- One of two upright plates of a welded bracket. It carries the driven wheel's axle and the pinion's bearing housing.
- Datum: axle centre; x toward the frame's middle, z up.
- Stands on a base at z = −175. Webs join it at x = −202 to −190 and 98 to 106, and a lifting bar at x = −176.5 to −136.5, z = 90 to 110.
- Axle sleeve: 49.98 mm, at (0, 0). Housing spigot: 94.98 mm, 11.5 mm long, at (−130.5, 0), with four M10 threads on a 152 mm circle at 100, 135, 225 and 260°.
- A sheet cover lies at z = 110, with screws at x = 0 and −172.5. A guard strip, rolled to a 120 mm radius about (−2, −10), is screwed on at (102, 50) and (118, −120).
- Nearest vessel: 300 mm diameter, centred at (153.5, 258).
- Loads: 14.6 kN at the axle and 14.7 kN at the housing. The gear centres must stay true.
- 150 a year.

Both ends of the gear mesh bear on this plate, so its two seats fix the 130.5 mm centre distance. They are bored in the welded bracket, after the heat has done its pulling: 50.02 mm for the axle's sleeve and 95.02 mm for the housing, each with a 1 mm lead on the outer side.

The blank is laser-cut from 12 mm S235, 320 × 285 mm. Behind the lead, the axle's seat bears at 14,600 / (50 × 11) = 27 MPa. Between the two bores 58 mm of steel remain.

The upper inner corner is rounded to 120 mm. It gives the guard its seat and keeps the plate about 40 mm from the smallest vessel.

Four 11 mm holes pass the housing's bolts. Cover and guard are screwed straight into the plate's edge, in M5 threads 14 mm deep, so neither needs a flange.

CAD program (OpenSCAD, mm):

```openscad
// Drive front plate, drawn lying flat: the origin is the axle's centre on the inner face, y is the brief's z (up), and z points to the outer side.

$fn = 192;
eps = 0.01;

SPACING = 1027;
PLATE_T = 12;
AXLE_RISE = 175;  // above the base
DRIVE_X = -SPACING / 2;
// side plates, measured from the axle
DRIVE_IN = 118;
DRIVE_OUT = 202;
DRIVE_RISE = 110;
DRIVE_CORNER = 120;
AXLE_SEAT = 49.98;
MODULE = 3;
PINION_TEETH = 19;
GEAR_TEETH = 68;
CENTRES = MODULE * (PINION_TEETH + GEAR_TEETH) / 2;
HOUSING_PCD = 152;
HOUSING_ANGLES = [100, 135, 225, 260];
SECONDARY_SPIGOT = 95;
COVER_SCREW_XS = [DRIVE_X, -686];
GUARD_SCREW_ANGLE = 30;
GUARD_SCREW_DROP = 120;
CORNER_CENTRE = [DRIVE_IN - DRIVE_CORNER, DRIVE_RISE - DRIVE_CORNER];
CLEAR_M10 = 11;

function polar(radius, angle) = radius * [cos(angle), sin(angle)];

HOUSING_HOLES = [for (a = HOUSING_ANGLES) [-CENTRES, 0] + polar(HOUSING_PCD / 2, a)];
EDGE_TAP_D = 5;
EDGE_TAP_DEPTH = 14;
// H8
AXLE_BORE = AXLE_SEAT + 0.04;
SPIGOT_BORE = SECONDARY_SPIGOT + 0.02;
BORE_LEAD = 1;
// place on the plate's edge, and the angle of the way out
COVER_TAPS = [for (x = COVER_SCREW_XS) [[x - DRIVE_X, DRIVE_RISE], 90]];
GUARD_TAPS = [
    [CORNER_CENTRE + polar(DRIVE_CORNER, GUARD_SCREW_ANGLE), GUARD_SCREW_ANGLE],
    [[DRIVE_IN, -GUARD_SCREW_DROP], 0]
];

module drive_plate_outline() {
    hull() {
        polygon([
            [-DRIVE_OUT, -AXLE_RISE],
            [DRIVE_IN, -AXLE_RISE],
            [-DRIVE_OUT, DRIVE_RISE]
        ]);
        translate(CORNER_CENTRE)
            circle(r = DRIVE_CORNER);
    }
}

module lead_bore(d) {
    translate([0, 0, -eps])
        cylinder(h = PLATE_T + 2 * eps, d = d);
    translate([0, 0, PLATE_T - BORE_LEAD])
        cylinder(h = BORE_LEAD + eps, r1 = d / 2, r2 = d / 2 + BORE_LEAD + eps);
}

module edge_tap(at, angle) {
    translate([at[0], at[1], PLATE_T / 2])
        rotate([0, 90, angle])
            translate([0, 0, -EDGE_TAP_DEPTH])
                cylinder(h = EDGE_TAP_DEPTH + eps, d = EDGE_TAP_D);
}

difference() {
    linear_extrude(height = PLATE_T)
        drive_plate_outline();

    lead_bore(AXLE_BORE);
    translate([-CENTRES, 0, 0])
        lead_bore(SPIGOT_BORE);

    for (at = HOUSING_HOLES)
        translate([at[0], at[1], -eps])
            cylinder(h = PLATE_T + 2 * eps, d = CLEAR_M10);

    for (tap = concat(COVER_TAPS, GUARD_TAPS))
        edge_tap(tap[0], tap[1]);
}
```
